Your part is the lever of a hand ratchet. Take distances from the axis of the 33 mm barrel it swings on. It may reach 400 mm, and must stand 400 N across it at 336 mm.

It straddles a ratchet wheel 65 mm across. With the wheel's 19 mm hub it covers 7.5 mm holes in the barrel, 12 mm either side of the middle. A pawl with a 19 mm hub pivots at 54 mm. Its back sweeps out to 70 mm, and its thumb arms 34 mm each side. Its 10 mm pin steps to 8 mm in the far cheek; the heads, up to 14 mm across and 3 mm high, mustn't stand proud.

Behind the pawl, on the centre line, a 12 mm ball's centre moves between 73.1 and 75.8 mm, and its 11 mm spring seats at 99.4 mm. Make 20,000 a year, for outdoor use.

Bending is mild: the blade's taper keeps it below about 25 MPa along its length at 400 N. Unhardened C45 is therefore enough, drop forged with 5° of draft, then milled.

The head is a fork 36 mm wide with a 20 mm slot, which gives the wheel and pawl hubs 0.5 mm each side. With the wheel's hub, the 8 mm cheeks cover the barrel's holes. They are closed rings, bored together to line up, at 33.8 mm to turn freely. The slot's root is at 73 mm, 3 mm behind the pawl's sweep. At the pivot the fork is about 50 mm wide, so the pawl's arms stand out for a thumb.

Both sides have panels sunk 3 mm, which take the pin's heads and save mass. A 12.2 mm pocket guides the ball, and the spring seats on its drilled cone.

The blade ends 356 mm from the axis, 20 mm wide and 12 mm thick.

The model, in FreeCAD:

```python
"""Handle."""

import FreeCAD as App
import Part
from FreeCAD import Vector
from math import radians, sqrt, tan

DRAFT = 5
DRILL_CONE = 31
HANDLE_L, HEAD_R, HANDLE_EDGE = 356, 33, 1.5
FORK_W, FORK_L, BLADE_AT, BLADE_T, GRIP_T, BLADE_BLEND = 36, 80, 134, 14.5, 12, 40
SLOT_W, SLOT_L, SLOT_R, CHEEK_BORE = 20, 73, 1, 33.8
THROAT_R, THROAT_BLEND, GRIP_R = 28, 30, 10  # the blade's taper
PANEL_R, PANEL_END_R, PANEL_DEPTH, PANEL_FILLET = 17, 4.5, 3, 2.5  # sunk sides
POCKET_D, POCKET_L = 12.2, 26
PAWL_AT = 54
PIN_D = 10
PIN_TAIL = 8
PIN_PLAY = 0.2


def slope(angle):
    return tan(radians(angle))


def along_x(edge):
    """Whether an edge is a straight line along x."""
    span = abs(edge.Vertexes[0].X - edge.Vertexes[-1].X)
    return abs(span - edge.Length) < 1e-6


def tapered_slot(y0, r0, y1, r1, z=0):
    """An outline round two circles on the y axis."""
    s = (r0 - r1) / (y0 - y1)
    c = sqrt(1 - s * s)
    right0, left0 = Vector(r0 * c, y0 - r0 * s, z), Vector(-r0 * c, y0 - r0 * s, z)
    right1, left1 = Vector(r1 * c, y1 - r1 * s, z), Vector(-r1 * c, y1 - r1 * s, z)
    return Part.Wire([
        Part.Arc(right0, Vector(0, y0 + r0, z), left0).toShape(),
        Part.LineSegment(left0, left1).toShape(),
        Part.Arc(left1, Vector(0, y1 - r1, z), right1).toShape(),
        Part.LineSegment(right1, right0).toShape(),
    ])


def handle_plan(grip_y, inset=0, z=0):
    """The outline of the round head, blended into the tapered blade."""
    head_r, throat_r, grip_r = HEAD_R - inset, THROAT_R - inset, GRIP_R - inset
    blend_r = THROAT_BLEND + inset
    s = (throat_r - grip_r) / -grip_y
    c = sqrt(1 - s * s)
    # the blend's centre, along the blade's edge and square to it
    off = throat_r + blend_r
    along = sqrt((head_r + blend_r) ** 2 - off**2)
    centre = Vector(off * c - along * s, -off * s - along * c, z)
    k = head_r / (head_r + blend_r)
    head = Vector(k * centre.x, k * centre.y, z)
    edge = Vector(throat_r * c - along * s, -throat_r * s - along * c, z)
    grip = Vector(grip_r * c, grip_y - grip_r * s, z)
    to_middle = (head + edge) * 0.5 - centre
    middle = centre + to_middle * (blend_r / to_middle.Length)
    head_left, middle_left, edge_left, grip_left = [
        Vector(-p.x, p.y, z) for p in (head, middle, edge, grip)
    ]
    return Part.Wire([
        Part.LineSegment(grip, edge).toShape(),
        Part.Arc(edge, middle, head).toShape(),
        Part.Arc(head, Vector(0, head_r, z), head_left).toShape(),
        Part.Arc(head_left, middle_left, edge_left).toShape(),
        Part.LineSegment(edge_left, grip_left).toShape(),
        Part.Arc(grip_left, Vector(0, grip_y - grip_r, z), grip).toShape(),
    ])


def above_handle(sunk=0):
    """All that lies above the handle's upper side, or above the floor of its panel."""
    end = -HANDLE_L - GRIP_R
    points = [(2 * HEAD_R, FORK_W), (end, FORK_W), (end, GRIP_T / 2), (-BLADE_AT, BLADE_T / 2),
              (-FORK_L, FORK_W / 2), (2 * HEAD_R, FORK_W / 2)]
    outline = Part.makePolygon([Vector(-2 * HEAD_R, y, z) for y, z in points + points[:1]])
    block = Part.Face(outline).extrude(Vector(4 * HEAD_R, 0, 0))
    bends = [e for e in block.Edges if along_x(e) and -HANDLE_L < e.CenterOfMass.y < 0]
    return block.makeFillet(BLADE_BLEND, bends).translated(Vector(0, 0, -sunk))


def make_handle_forging():
    """The barrel's axis is z, and the blade lies along -y."""
    grip_y = GRIP_R - HANDLE_L

    spread = FORK_W * slope(2 * DRAFT)
    panel = Part.makeLoft([
        tapered_slot(-PAWL_AT, PANEL_R, grip_y, PANEL_END_R),
        tapered_slot(-PAWL_AT, PANEL_R + spread, grip_y, PANEL_END_R + spread, FORK_W),
    ], True, True)
    panel = panel.common(above_handle(PANEL_DEPTH))
    floor_edges = [e for e in panel.Edges if not along_x(e) and e.BoundBox.ZMax < FORK_W / 2]
    panel = panel.makeFillet(PANEL_FILLET, floor_edges)

    height = FORK_W / 2 + 1
    half = Part.makeLoft([
        handle_plan(grip_y),
        handle_plan(grip_y, height * slope(DRAFT), height),
    ], True, True)
    half = half.cut(above_handle())
    upper_edges = [e for e in half.Edges if not along_x(e) and e.BoundBox.ZMin > 1]
    half = half.makeFillet(HANDLE_EDGE, upper_edges).cut(panel)
    return half.fuse(half.mirror(Vector(0, 0, 0), Vector(0, 0, 1))).removeSplitter()


r, floor = POCKET_D / 2, -SLOT_L - POCKET_L
slot = Part.makeBox(4 * HEAD_R, 2 * SLOT_L, SLOT_W, Vector(-2 * HEAD_R, -SLOT_L, -SLOT_W / 2))
slot = slot.makeFillet(SLOT_R, [e for e in slot.Edges if along_x(e)])
pocket = Part.makeCylinder(r, -PAWL_AT - floor, Vector(0, -PAWL_AT, 0), Vector(0, -1, 0)).fuse(
    Part.makeCone(r, 0, r * slope(DRILL_CONE), Vector(0, floor, 0), Vector(0, -1, 0))
)
cheek_bore = Part.makeCylinder(CHEEK_BORE / 2, 2 * FORK_W, Vector(0, 0, -FORK_W))
# the pin's 10 mm body passes the upper cheek, its 8 mm tail the lower one
pin_tail = Part.makeCylinder((PIN_TAIL + PIN_PLAY) / 2, 2 * FORK_W, Vector(0, -PAWL_AT, -FORK_W))
pin_body = Part.makeCylinder((PIN_D + PIN_PLAY) / 2, FORK_W, Vector(0, -PAWL_AT, -1))

handle = make_handle_forging()
for tool in (slot, cheek_bore, pin_tail, pin_body, pocket):
    handle = handle.cut(tool)

result = handle.removeSplitter()
Part.show(result)
```
